Between a reducer and a robot's forearm sits this turning piece, through which a drive shaft also passes. Positions run forward from the reducer's output face, which is 97 mm across, stands 4 mm proud of its housing and has twelve M5 threads on a 72 mm circle. An O-ring in that face, in a groove from 54 to 59.6 mm across, must seal against the hub. The forearm's flange seats at 30 mm, with an 88 mm recess 3.5 mm deep, sixteen M5 screws on a 104 mm circle and a 5 mm dowel on the same circle, midway between two of them. A bearing of 25 x 37 x 7 mm for the shaft belongs at 8 to 15 mm, and a seal of 28 x 40 x 7 mm at 26 to 33 mm; both go in from the front. An 8 mm setting pin must find the hub's zero from the side opposite that dowel, at 8 mm. It carries a 500 N·m tilting moment and 216 N·m of torque. Make 400 a year.

All the working faces are round and share one axis, so the hub is turned from 6061-T6 bar and then drilled. Aluminium keeps weight off the arm.

It is 120 mm across. At the rear, a 3 mm skirt fits over the reducer's output and centres the hub, with 1 mm left to the housing. The bore behind the bearing opens to only 46 mm there, so the flat rear face covers the O-ring's groove. At the front, an 87.9 mm spigot enters the forearm's recess.

The reducer screws sit in counterbores 20 mm deep, below the forearm's face, and clamp 13 mm of metal. The tilting moment loads the worst one with 4 x 500 / (12 x 0.072) = 2.3 kN, well within an M5's preload. The forearm's sixteen threads lie outside them, on the larger circle.

The bearing seat is 37.04 mm, for retaining compound, and ends at a shoulder with a 33 mm bore. The seal is pressed in ahead of it. One reamed 8 mm hole in the rim takes the setting pin.

The part in FreeCAD (millimetres):

```python
"""Forearm hub."""

import math
import FreeCAD as App
import Part
from FreeCAD import Vector

PITCH = {3: 0.5, 4: 0.7, 5: 0.8, 6: 1, 8: 1.25, 10: 1.5, 12: 1.75, 16: 2}
TAP_DRILL = {3: 2.5, 4: 3.3, 5: 4.2, 6: 5, 8: 6.8, 10: 8.5, 12: 10.2}
CLEARANCE = {3: 3.4, 4: 4.5, 5: 5.5, 6: 6.6, 8: 9, 10: 11, 12: 13.5, 16: 17.5}
COUNTERBORE = {3: 6.5, 4: 8, 5: 10, 6: 11, 8: 15}
PRESS = 0.02
EASY = 0.1
BOND = 0.04  # play of a seat that is set in retaining compound
LEAD_IN = 0.5
ZERO_PIN = 8  # the setting pin that finds an axis' zero, through a reamed hole into a hole or slot of the next link


def up(z, x=0, y=0):
    return App.Placement(Vector(x, y, z), App.Rotation())


def aft(x, y=0, z=0):
    return App.Placement(Vector(x, y, z), App.Rotation(Vector(0, 1, 0), Vector(0, 0, -1), Vector(-1, 0, 0)))


def polar(radius, angle):
    return radius * math.cos(math.radians(angle)), radius * math.sin(math.radians(angle))


def ring(circle, count):
    """Evenly spaced points on a bolt circle; they straddle the x axis."""
    return [polar(circle / 2, 180 / count + 360 * k / count) for k in range(count)]


def thread_depth(size, engaged):
    return engaged + 2 * PITCH[size]


REDUCER_4_OUT, REDUCER_4_OUT_D = 25, 97
REDUCER_4_OUT_CIRCLE, REDUCER_4_OUT_COUNT, REDUCER_4_OUT_SCREW = 72, 12, 5
REDUCER_4_X = 160
MARK_4_PIN = 193
HUB_X = REDUCER_4_X + REDUCER_4_OUT
FOREARM_X = 215
FOREARM_SPIGOT = 88
HUB_BEARING = (8, 15)  # it goes in from the front, as the shaft does later, and is bonded against a shoulder
HUB_START = -3
# lands: (diameter, up to z)
HUB_OUTER = [(120, FOREARM_X - HUB_X), (FOREARM_SPIGOT - EASY, 33)]
HUB_INNER = [(REDUCER_4_OUT_D, 0), (46, 2), (33, HUB_BEARING[0]), (37 + BOND, HUB_BEARING[1]), (38, 26), (40 - PRESS, 33)]
FLANGE_POINTS, FLANGE_PIN = ring(104, 16), [(52, 0)]


def spin(points):
    """Revolves a half section (radius, height) about the z axis."""
    section = [Vector(r, 0, z) for r, z in points]
    return Part.Face(Part.makePolygon([*section, section[0]])).revolve(Vector(0, 0, 0), Vector(0, 0, 1), 360)


def edge_break(step):
    """A shoulder keeps a flat as wide as the tool's nose; a lower step is all chamfer."""
    return min(LEAD_IN, step - 0.45) if step > 0.6 else step


def contour(start, lands, side):
    """The (radius, z) points along a turned piece's outside (side 1) or bore (side -1), with each outer corner broken."""
    points, z = [], start
    for diameter, end in lands:
        points += [(diameter / 2, z), (diameter / 2, end)]
        z = end
    path = [(points[0][0] - 9 * side, start), *points, (points[-1][0] - 9 * side, z)]
    broken = []
    for (ra, za), (r, z), (rb, zb) in zip(path, path[1:], path[2:]):
        if za == z and rb == r and (r - ra) * side > 0:
            edge = edge_break(abs(r - ra))
            broken += [(r - side * edge, z), (r, z + edge)]
        elif zb == z and ra == r and (r - rb) * side > 0:
            edge = edge_break(abs(r - rb))
            broken += [(r, z - edge), (r - side * edge, z)]
        else:
            broken.append((r, z))
    return list(dict.fromkeys((round(r, 4), round(z, 4)) for r, z in broken))


def turn(start, outer, inner):
    return spin([*contour(start, outer, 1), *contour(start, inner, -1)[::-1]])


def cutters(face, points, section):
    """The room that a set of holes takes."""
    room = spin(section)
    return [room.translated(Vector(x, y, 0)).transformed(face.toMatrix()) for x, y in points]


def clear_holes(face, points, size, depth, sunk):
    """Counterbored through holes."""
    r, wide = CLEARANCE[size] / 2, COUNTERBORE[size] / 2
    return cutters(face, points, [(0, 1), (wide, 1), (wide, -sunk), (r, -sunk), (r, -depth - 1), (0, -depth - 1)])


def blind_holes(face, points, size, depth, drill, bottom):
    """A blind hole is drilled on under its tap or reamer."""
    wide, r = size / 2, drill / 2
    return cutters(face, points, [(0, 1), (wide, 1), (wide, -depth), (r, -depth), (r, -bottom), (0, -bottom - 0.6 * r)])


def tapped_holes(face, points, size, depth):
    return blind_holes(face, points, size, depth, TAP_DRILL[size], depth + 2 * PITCH[size])


def reamed_holes(face, points, size, depth):
    return blind_holes(face, points, size, depth, round(size) - 0.2, depth + 1)


HUB_FACE = up(FOREARM_X - HUB_X)
HUB_HOLES = clear_holes(up(33), ring(REDUCER_4_OUT_CIRCLE, REDUCER_4_OUT_COUNT), REDUCER_4_OUT_SCREW, 33, 20)
HUB_TAPS = tapped_holes(HUB_FACE, FLANGE_POINTS, 5, thread_depth(5, 13))
HUB_PIN = reamed_holes(HUB_FACE, FLANGE_PIN, 5 - PRESS, 10)
HUB_MARK = reamed_holes(aft(-60, 0, MARK_4_PIN - HUB_X), [(0, 0)], ZERO_PIN, 6)

result = turn(HUB_START, HUB_OUTER, HUB_INNER).cut([*HUB_HOLES, *HUB_TAPS, *HUB_PIN, *HUB_MARK])
Part.show(result)
```
